People must see into a robotic welding cell, yet neither spatter nor an arm may pass its fence, and this pane fills the widest bay. It lies on the outside of a steel frame, 1,260 by 1,980 mm, made of 35 mm tube with an upright bar at its middle; 4.8 mm screws sit 27 mm inside the frame's edge at 280 mm pitch, centred, seven on each upright and four on each rail, and clamp the pane all round under steel strips of 15 by 3 mm; the posts' faces are 40 mm beyond the frame on either side. The hall stays between 10 and 35 °C, and 40 are needed a year.

Polycarbonate doesn't shatter when someone falls against it, and it is routed from sheet, holes included; a laser would char its edges and leave them prone to cracks. With a bar behind its middle and clamping all round, 2 mm is enough to fill the frame, at about 6 kg.

Clear sheet is wrong for this fence, though: it stops the arc's ultraviolet, but lets through its glare and blue light, which can harm the eyes of whoever looks in. So I make the pane of polycarbonate tinted for welding screens (ISO 25980), which dims both and still lets people see in. The panes of the other bays and of the doors need the same sheet, and I ask their designers for it.

A pane of the frame's own width would leave 40 mm to each post, enough for a hand and arm. I make it 1,304 mm wide, so it laps 22 mm past the frame and leaves a slot of 18 mm. That stops an arm, but neither spatter nor the bare arc's light, ultraviolet included. Before the cell runs, each slot must be covered over its whole height by a 2 mm steel strip, screwed to the post's outer face and reaching 20 mm over the pane. In height it is 1,970 mm, 5 mm inside the frame at top and bottom. The strips belong with the posts, and I ask the posts' designer for them; the fence still lacks them.

Polycarbonate grows far more than steel. The outermost screws are about 1,050 mm from the middle, where the two part by roughly 0.055 mm per kelvin. Holes of 6.6 mm leave 0.9 mm round each screw, good for some 16 K either way, which covers the hall if the pane is fitted at 19 to 26 °C. Corners are rounded to 5 mm.

The part in CadQuery (millimetres):

```python
"""Wide pane, of polycarbonate tinted for welding screens (ISO 25980)."""

import cadquery as cq

WIDE_BAY = 1400
POST = 60
PANEL_HEIGHT = 1980
PANEL_GAP = 40
PANE, PANE_INSET, PANE_HOLE = 2, 5, 6.6  # the pane has room to grow in its holes
PANE_SLOT = 18  # left between a fixed pane and its post, too narrow for an arm (ISO 13857)
PANE_SCREW_INSET = 27
PANE_PITCH = 280
UPRIGHT_SCREWS = 7


def screw_row(count):
    return [PANE_PITCH * (k - (count - 1) / 2) for k in range(count)]


def rail_screws(width):
    return width // PANE_PITCH


def panel_width(bay):
    return bay - POST - 2 * PANEL_GAP


def pane_holes(width, height):
    return ([(side * (width / 2 - PANE_SCREW_INSET), z) for side in (-1, 1) for z in screw_row(UPRIGHT_SCREWS)]
            + [(x, side * (height / 2 - PANE_SCREW_INSET)) for side in (-1, 1) for x in screw_row(rail_screws(width))])


width = panel_width(WIDE_BAY)
height = PANEL_HEIGHT
w = width + 2 * (PANEL_GAP - PANE_SLOT)
h = height - 2 * PANE_INSET
thick = PANE
spots = pane_holes(width, height)
d = PANE_HOLE
corner = 5

result = (
    cq.Workplane("XY")
    .box(w, h, thick, centered=(True, True, False))
    .edges("|Z")
    .fillet(corner)
    .faces(">Z")
    .workplane(origin=(0, 0, thick))
    .pushPoints(spots)
    .hole(d)
)
```
